- Two of these, side by side, deepen a cart's rocking cross beam; 40 a year.
- Datum: the pivot axis at the beam's middle.
- The beam is a tube, 300 wide, 100 high and 16 thick (331 cm³), with its underside 140 mm above the axis.
- A pivot boss of 180 mm diameter passes through both.
- From 1140 mm out on each side, a 40 mm thick pad lies under the tube. The part must pull on this pad, not on the tube's wall.
- Each end of the beam is pushed up with 83 kN, at worst 1700 mm out.
- From 1085 mm outward, wheels turn below, with tops 5 mm above the axis.
- Nothing may hang more than 180 mm below the axis.

At the middle the beam carries 83 x 1.7 = 141 kN m. The tube alone would see 426 N/mm², so it needs depth just where the pivot is.

Each belly is a 30 mm S355 plate, 290 deep over the middle 500 mm. The 182 mm hole for the boss leaves 60 mm below it. Tube and both plates together then see about 135 N/mm² at the lower edge, not counting the boss.

From there the lower edge rises to the ends. Where the wheels' sweep begins it is 44 mm above the axis, so it passes 39 mm over their tops; a plate of full depth would hit them.

The ends are stepped down 40 mm to lie under the pads, and lap each by 100 mm for fillet welds all round. The outline is flame-cut in one piece, 2480 long.

CAD program (CadQuery, mm):

```python
"""Rocker belly. Each end is stepped to lie under the tail of its ring pad."""

import cadquery as cq

CASTOR_X = 1500
FIT_UP = 1  # the hole is this much wider all round than the boss that lies in it, and each step stays this far from its pad's end
CASTOR_D = 350
SWIVEL_Z = CASTOR_D + 10
SWIVEL_T = 30
SPIGOT_H = 5
RING_Z = SWIVEL_Z + SWIVEL_T
RING_H = 60
PAD_T = 40
PAD_TAIL = 360  # from the swivel's axis; the bellies lap it with fillet welds of 12 all round, so that they pull on the pad and not on the tube's wall
PAD_Z = RING_Z + RING_H - SPIGOT_H
ROCKER_Z = PAD_Z + PAD_T
PIVOT_Z = 345
BELLY_L = 2480
BELLY_FLAT = 500
BELLY_H = 290
BELLY_END = 60
BELLY_T = 30
BOSS_D = 180

top, step = ROCKER_Z - PIVOT_Z, CASTOR_X - PAD_TAIL - FIT_UP
half = [(BELLY_FLAT / 2, top - BELLY_H), (BELLY_L / 2, top - BELLY_END), (BELLY_L / 2, top - PAD_T), (step, top - PAD_T), (step, top)]
belly = (
    cq.Workplane("XY")
    .polyline(half + [(-x, y) for x, y in half[::-1]])
    .close()
    .moveTo(0, FIT_UP)
    .circle(BOSS_D / 2 + FIT_UP)
    .extrude(BELLY_T / 2, both=True)
)

result = belly
```
